The chain saw of a harvester head parks in a box on the frame's end plate. This wall closes the end of the box round the bar's nose.

Datum: the saw's pivot, with u along the parked bar (the nose is on the negative side), v square to it, and height from the end plate.
- The nose's centre is at (-590, 0), and the running chain reaches 43 mm from it.
- The bar swings out toward negative v, and that way must stay open.
- The box's side wall has its inner face at v = 73 and ends at u = -581.
- The roof's underside is 164 mm high up to v = 16, then falls evenly to 131 mm at v = 73. Its edge will be cut to suit this wall.
- The crane may set the 700 kg head down on this corner: 7 kN.
- Sixty a year, in mud and snow.

The wall has to turn from the end of the box into its side, and a single bend does that. It is one piece of 10 mm S355, laser-cut and folded by 55° round a 15 mm radius. Two plates would put a weld on the corner that strikes the ground first.

The straight part stands at u = -661, 28 mm beyond the chain, and ends at v = -40, so the bar can swing out. The sloping part runs to the side wall and passes the chain with 11 mm to spare.

Pushed along its height, the plate has little to bear: 7 kN on the 56 mm straight part gives 7,000 / (56 × 10) = 13 MPa. Ground that pushes square to the plate bends it, and that decides the thickness. Taken as a 56 mm strip that merely rests on end plate and roof, 164 mm apart, with the 7 kN at its middle, the straight part sees (7,000 × 164 / 4) / (56 × 10² / 6) = 308 MPa, against a yield point of 355 MPa. Plate of 8 mm would come to 480 MPa. The 10 mm is there for this and against dents, which would otherwise reach the chain. The top edge is cut to the roof's fall, from 164 to 131 mm, with 0.1 mm of play for fitting before it is welded.

The model, in CadQuery:

```python
"""Saw box head.

Drawn in the box's own u and v, where the saw's pivot is at (331, 144): take these off to get the brief's u and v. z = 0 is the end plate's face.
"""

import math
import cadquery as cq

WALL_T = 10
BOX_DEPTH = 164
BOX_CHAMFER = 33
BOX_TOP_V, BOX_KNEE_V = 217, 160
BOX_HEAD = [(-330, 104), (-330, BOX_KNEE_V), (-250, BOX_TOP_V)]
PLATE_BEND_R = 15


def box_height(v):
    return BOX_DEPTH - BOX_CHAMFER * max(v - BOX_KNEE_V, 0) / (BOX_TOP_V - BOX_KNEE_V)


gap = 0.1
(foot_u, foot_v), (knee_u, knee_v), (top_u, top_v) = BOX_HEAD
bend = math.atan2(top_u - knee_u, top_v - knee_v)
back = PLATE_BEND_R * math.tan(bend / 2)  # from the sharp corner to the start of the bend

# The sharp corner of the sheet's inner face, and the sloping facet from there on
corner_u = knee_u - gap
corner_v = knee_v + gap * math.tan(bend / 2)
length = math.hypot(top_u - knee_u, top_v - knee_v) + gap * math.tan(bend / 2)
knee_height = box_height(knee_v) - gap
top_height = box_height(top_v) - gap
bend_height = knee_height + (top_height - knee_height) * back / length


def on_bend(radius, angle):
    return (-radius * math.cos(angle), radius * math.sin(angle))


upright = cq.Workplane("XY", origin=(corner_u, foot_v, 0)).box(
    -WALL_T, corner_v - back - foot_v, knee_height, centered=False
) if False else (
    cq.Workplane("XY", origin=(corner_u - WALL_T, foot_v, 0))
    .rect(WALL_T, corner_v - back - foot_v, centered=False)
    .extrude(knee_height)
)

outer_r = PLATE_BEND_R + WALL_T
knee = (
    cq.Workplane("XY", origin=(corner_u + PLATE_BEND_R, corner_v - back, 0))
    .moveTo(*on_bend(PLATE_BEND_R, 0))
    .threePointArc(on_bend(PLATE_BEND_R, bend / 2), on_bend(PLATE_BEND_R, bend))
    .lineTo(*on_bend(outer_r, bend))
    .threePointArc(on_bend(outer_r, bend / 2), on_bend(outer_r, 0))
    .close()
    .extrude(bend_height)
)

# x runs up the slope, y along the box's depth, and the normal points into the box
slope = cq.Plane(
    origin=(corner_u, corner_v, 0),
    xDir=(math.sin(bend), math.cos(bend), 0),
    normal=(math.cos(bend), -math.sin(bend), 0),
)
sloping = (
    cq.Workplane(slope)
    .polyline([(back, 0), (length, 0), (length, top_height), (back, bend_height)])
    .close()
    .extrude(-WALL_T)
)

result = upright.union(knee).union(sloping)
```
